The battery of an electric golf trolley sits in a plastic tub under a screwed lid, and this part keeps rain and spray out of the joint. The tub's rim is flat, 226 × 85 mm outside with 8 mm corner radii, and 2.5 mm wide. The lid presses on it with a lip 1.8 mm wide, whose outer edge lies 0.6 mm inside the rim's. Four screws at the corners draw the lid down to a fixed gap of 1 mm above the rim. The joint is opened only for repair, and the part must stay on the tub when the lid comes off. We need 8,000 a year.

The screws sit only at the corners, so the seal has to close under a light force along the sides. Soft closed-cell EPDM foam does that, and it does not soak up water.

I take sheet 1.5 mm thick. In the 1 mm gap it is squeezed by a third, which leaves some give for a lid that bows between its screws.

The ring follows the rim exactly, 226 × 85 mm and 2.5 mm wide. The lid's 1.8 mm lip therefore lands wholly on foam, with 0.6 mm to spare outside. It is cut in one piece on a steel-rule die, so there is no butt joint to leak, as a strip laid round the rim would have. Adhesive on one face holds it to the tub. The middle of each blank is waste, which is cheap in this material.

CAD program (FreeCAD, mm):

```python
"""Battery gasket."""

import FreeCAD as App
import Part
from FreeCAD import Vector

TUB_X = (-310, -84)
TUB_HALF = 42.5
TUB_WALL = 2.5
GASKET_T = 1.5


def pad(inset=0):
    """The tub's rounded plan, moved inward by inset and raised along Z."""
    length = TUB_X[1] - TUB_X[0] - 2 * inset
    width = 2 * (TUB_HALF - inset)
    box = Part.makeBox(length, width, GASKET_T, Vector(TUB_X[0] + inset, -TUB_HALF + inset, 0))
    corners = [e for e in box.Edges if e.BoundBox.ZLength > GASKET_T / 2]
    return box.makeFillet(8 - inset, corners)


result = pad().cut(pad(TUB_WALL))
Part.show(result)
```
